- Takes heat from a motor driver's power chip into an aluminium cover. The chip stands on the far side of a circuit board, and the pad touches the board's underside beneath it.
- Datum: the floor of a pocket in the cover. The pocket is 5.4 × 6.4 mm with 2.2 mm corners, 0.55 mm deep.
- The board's underside lies 1.15 mm above the floor, give or take the tolerances of three stacked parts.
- Heat: allow 1 W.
- It must insulate electrically, and must not bend the board, which is held by three M2 screws.
- It is laid in by hand before the cover goes on, and stays put while the cover is lifted into place.
- -20 to 85 °C around the motor.
- 1,500 a year.

The gap varies with the parts round it, so the filler has to be soft. Ceramic-filled silicone sheet gives way without bending the board, insulates, and conducts about 3 W/m K.

A 1.5 mm sheet in the 1.15 mm gap is squeezed by 0.35 mm, or 23 %. That keeps it in contact if the gap comes out a little large.

The outline is 5 × 6 mm with 2 mm corners, 0.2 mm inside the pocket all round, so it drops in by hand and cannot slide. As it flattens it fills that play, and the rest spreads above the pocket's rim.

Its area is 26.6 mm², which gives 0.00115 / (3 × 0.0000266) = 14 K/W, so 1 W costs 14 K. A simple steel-rule die cuts it from sheet.

CAD program (build123d, mm):

```python
"""Thermal pad."""

from build123d import *

THERMAL_PAD = (5, 6)
THERMAL_PAD_R = 2
THERMAL_PAD_T = 1.5

with BuildPart() as pad:
    with BuildSketch():
        RectangleRounded(*THERMAL_PAD, THERMAL_PAD_R)
    extrude(amount=THERMAL_PAD_T)

result = pad.part
```
